When a robot's tether snags, its plug must not feel the pull. The tether's cable grip is therefore shackled to the hull beside the socket, and we need the point that it is shackled to.

- Place: the hull's upright rear wall, 2 mm aluminium. The floor's edge is at height 0, and the wall bends into a ledge at 117.
- The socket's axis is 47 high, and this point stands about 87 to its side. The grip should pull at the same height.
- The shackle has a 12 mm pin, and needs room to swing between pin and wall.
- Pull: 400 N, in any direction.
- It is used outdoors and under water, and is never removed.
- One per robot, 40 a year.

The pull itself is small; the thin wall behind it is the problem. A short lug in the middle of the wall would bend the 2 mm sheet at every tug. This eye is therefore 112 high at its root and runs from the floor's edge almost to the ledge, so the load goes into two stiff lines of the hull.

It is a flat piece of 6 mm 5052-H32, laser cut and welded to the wall. A sideways pull is the worst: 400 N × 28 mm = 11 N m, which gives 17 MPa at the root.

The wall fares worse. This moment twists the eye about its upright root, and the 2 mm sheet takes half of it on each side: 5.6 N m on 112 × 2² / 6 = 75 mm³ is 75 MPa, while 5052 softened by welding yields at about 65. So the eye and the bare wall are not enough for the sideways pull, and the hull's designer is asked for a 3 mm gusset inside, 40 deep, in line with the middle of the eye's thickness and welded to floor, wall and ledge. Shared by stiffness (3³ against twice 2³), the gusset takes some 63% of the moment, and about 28 MPa stays in the sheet. The gusset itself bears 7.0 N m on 112 × 3² / 6 = 168 mm³, which is 42 MPa, so both stay below 65. No tether may be shackled to a hull without this gusset. It is a piece of the hull, so the model below has only the eye.

The hole is 14 across for the 12 mm pin, level with the socket and 28 from the wall, so the shackle can swing. Beyond the hole are 11 mm of metal. The outline tapers to 46 from the wall, and its outer corners are rounded to 14, so that hoses dragged across it don't catch.

CAD program (OpenSCAD, mm):

```openscad
// Tether eye, in side view: x points away from the hull, y up.
// The wall's outside is at x = 946, and the floor's edge (height 0 in the brief) at y = 380.

$fn = 96;

THIN = 2;
HULL_Z = 380;     // floor
WALL_TOP = 497;   // top of the walls
HULL_REAR = 944;
CLEVIS_T = 6;

wall = HULL_REAR + THIN;
z = HULL_Z + 0.4 * (WALL_TOP - HULL_Z);

reach = 46;       // from the wall to the tip
tip = 16;         // half the tip's height, to its sharp corners
tip_r = 14;
hole_r = 7;
top = WALL_TOP - 5;
eps = 0.1;

// How far a tip corner's rounding runs along the upright edge,
// where the sloping edge rises by `rise` over the reach.
function setback(rise) = tip_r * tan((90 - atan2(rise, reach)) / 2);

low = [wall + reach - tip_r, z - tip + setback(z - tip - HULL_Z)];
high = [wall + reach - tip_r, z + tip - setback(top - z - tip)];

module outline() {
    hull() {
        polygon([[wall, HULL_Z], low, high, [wall, top]]);
        for (c = [low, high])
            translate(c) circle(tip_r);
    }
}

difference() {
    linear_extrude(CLEVIS_T) outline();
    translate([wall + 28, z, -eps])
        cylinder(r = hole_r, h = CLEVIS_T + 2 * eps);
}
```
